A welded steel oil tank, 724 mm wide, 682 mm long and 427 mm deep inside, needs a divider across the middle of its length so that returning oil calms before it is drawn off. From the middle of the floor, oil returns at 210 mm to the right and 200 mm back, and leaves at 200 mm right and 230 mm forward, at 88 L/min; the only drain is 140 mm left and 80 mm back. The oil stands 357 mm deep and never below 327 mm, the floor meets the side walls in bends of 3 mm inner radius, and 40 tanks are built a year.

The oil should not run straight from return to outlet, yet both halves must empty through one drain. A 3 mm S235 sheet, laser-cut to the tank's full 724 mm width, does both and welds to the shell.

It is 300 mm high, so the oil flows over it as over a weir, 57 mm deep at the normal level. 88 L/min over 724 x 57 mm moves at 36 mm/s, and the oil has to rise to the surface, where air can leave it. At the lowest level 27 mm still passes.

The lower left corner is cut away by 90 x 90 mm. Some oil passes there, far from both pipes, and the front half can drain to the back. The other lower corner is cut by 10 mm to clear the bend.

CAD program (CadQuery, mm):

```python
"""Tank baffle, drawn lying flat. From the middle of the tank's floor, x runs to the right, y up and z forward."""

import cadquery as cq

TANK = (730, 700, 430)
TANK_T = 3
BAFFLE_H = 300

x = TANK[0] / 2 - TANK_T
result = (
    cq.Workplane("XY")
    .polyline([(-x + 90, 0), (x - 10, 0), (x, 10), (x, BAFFLE_H), (-x, BAFFLE_H), (-x, 90)])  # the oil passes the open corner
    .close()
    .extrude(TANK_T)
)
```
